Please design the wheel that drives the hollow input shaft of a robot's forearm reducer. Zero is the end face of that shaft, and minus points away from the reducer. The shaft is 53.96 mm outside and 36 mm inside, with six M4 threads, 6 mm deep, on a 45 mm circle. A slowly turning sleeve of 34 mm with cables in it passes through the middle. The driving pinion has 30 teeth of module 1.5, 20 degrees, hardened; its teeth run from −8.5 to +5.5 mm, and its axis is 61.5 mm away. There is a wall at −14.5 mm and the reducer's body at +7 mm. The tooth force peaks at 141 N, both ways, at up to 3000 rpm, in grease. Leave 0.18 mm of backlash in the mesh; your teeth carry half of it. 300 a year.

The axis distance sets the tooth count: 2 × 61.5 / 1.5 − 30 = 52. I make the teeth 12 mm wide, inside the pinion's 14, so the full width always meshes. The bending stress is only about 20 MPa. What matters is wear at 3000 rpm, so I use 16MnCr5, hobbed and case-hardened, with each tooth 0.09 mm thinner.

The wheel has to sit short in the room. A recess of 54 mm, 5 mm deep, slips over the shaft's end and centres the wheel; it is ground after hardening so that the teeth run true. In a plain corner at its floor, a grinding wheel leaves a radius, and the shaft's edge can ride up on it, so that the gear doesn't seat flat. So I have a relief groove turned in that corner before hardening: 2 mm up the wall, 1 mm along the floor and 0.3 mm deep in both, which makes it 54.6 mm across. Above it, 2.5 mm of ground wall centres the wheel. Under the recess there is a 7 mm web for the six screws. M4 × 12 screws then reach 5 mm into the shaft, and their heads clear the wall by 3.5 mm. The 37 mm bore leaves 1.5 mm round the sleeve.

The model, in CadQuery:

```python
"""J4 gear. z counts from the robot's elbow axis towards the reducer; the shaft's end face, zero in the brief, lies at z = 132.5."""

import math
import cadquery as cq


def polar(radius, angle):
    return radius * math.cos(math.radians(angle)), radius * math.sin(math.radians(angle))


CLEAR = {4: 4.5}
LEAD_IN = 0.5  # chamfer of seats

J4_BORE, J4_INPUT, J4_INPUT_END, J4_INPUT_SCREWS = 36, 54, -39.5, 45
PRESSURE_ANGLE = 20
BACKLASH = 0.06  # each tooth is this part of its module thinner. The teeth are not ground, and a mesh keeps 0.11 or more after the quench has swelled and bent its wheels


def flank(module, teeth, radius):
    """Half the angle that an involute tooth takes up at this radius."""
    def involute(angle):
        return math.tan(angle) - angle

    pitch, alpha = module * teeth / 2, math.radians(PRESSURE_ANGLE)
    return math.degrees(module * (math.pi / 2 - BACKLASH) / 2 / pitch + involute(alpha) - involute(math.acos(min(pitch * math.cos(alpha) / radius, 1))))


def tip_radius(module, teeth):
    return module * (teeth / 2 + 1)


def tooth_gaps(module, teeth, z0, z1):
    """What the hob takes out of a blank; one tooth points along +x."""
    pitch, step = module * teeth / 2, 360 / teeth
    root, tip = pitch - 1.25 * module, tip_radius(module, teeth) + 0.2
    foot = max(root + 0.3, pitch * math.cos(math.radians(PRESSURE_ANGLE)))
    radii = (root, foot, (foot + tip) / 2, tip)
    right = [polar(r, flank(module, teeth, r)) for r in radii]
    left = [polar(r, step - flank(module, teeth, r)) for r in radii]
    one = (
        cq.Workplane("XY", origin=(0, 0, z0))
        .moveTo(*right[0])
        .lineTo(*right[1])
        .threePointArc(right[2], right[3])
        .lineTo(*left[3])
        .threePointArc(left[2], left[1])
        .lineTo(*left[0])
        .close()
        .extrude(z1 - z0)
        .val()
    )
    return cq.Compound.makeCompound([one.rotate((0, 0, 0), (0, 0, 1), k * step) for k in range(teeth)])


J4_SEAT = 172
J4_GEAR = (1.5, 52)  # module, teeth
J4_GEAR_FACE = (J4_SEAT + J4_INPUT_END - 7, J4_SEAT + J4_INPUT_END + 5)
RELIEF_HIGH, RELIEF_WIDE, RELIEF_DEEP = 2, 1, 0.3  # groove in the recess's corner: up the wall, along the floor, and into both. It is turned before hardening; wall and floor are ground after
J4_GEAR_PROFILE = [
    (J4_BORE / 2 + 0.5, J4_GEAR_FACE[0]),
    (tip_radius(*J4_GEAR), J4_GEAR_FACE[0]),
    (tip_radius(*J4_GEAR), J4_GEAR_FACE[1]),
    (J4_INPUT / 2 + LEAD_IN, J4_GEAR_FACE[1]),
    (J4_INPUT / 2, J4_GEAR_FACE[1] - LEAD_IN),
    (J4_INPUT / 2, J4_SEAT + J4_INPUT_END + RELIEF_HIGH),
    (J4_INPUT / 2 + RELIEF_DEEP, J4_SEAT + J4_INPUT_END + RELIEF_HIGH),
    (J4_INPUT / 2 + RELIEF_DEEP, J4_SEAT + J4_INPUT_END - RELIEF_DEEP),
    (J4_INPUT / 2 - RELIEF_WIDE, J4_SEAT + J4_INPUT_END - RELIEF_DEEP),
    (J4_INPUT / 2 - RELIEF_WIDE, J4_SEAT + J4_INPUT_END),
    (J4_BORE / 2 + 0.5, J4_SEAT + J4_INPUT_END),
]

blank = cq.Workplane("XZ").polyline(J4_GEAR_PROFILE).close().revolve(360, (0, 0, 0), (0, 1, 0))

screws = (
    cq.Workplane("XY", origin=(0, 0, J4_GEAR_FACE[0] - 0.5))
    .polarArray(J4_INPUT_SCREWS / 2, 0, 360, 6)
    .circle(CLEAR[4] / 2)
    .extrude(J4_SEAT + J4_INPUT_END + 1 - J4_GEAR_FACE[0] + 0.5)
)

result = blank.cut(screws).cut(tooth_gaps(*J4_GEAR, J4_GEAR_FACE[0] - 1, J4_GEAR_FACE[1] + 1))
```
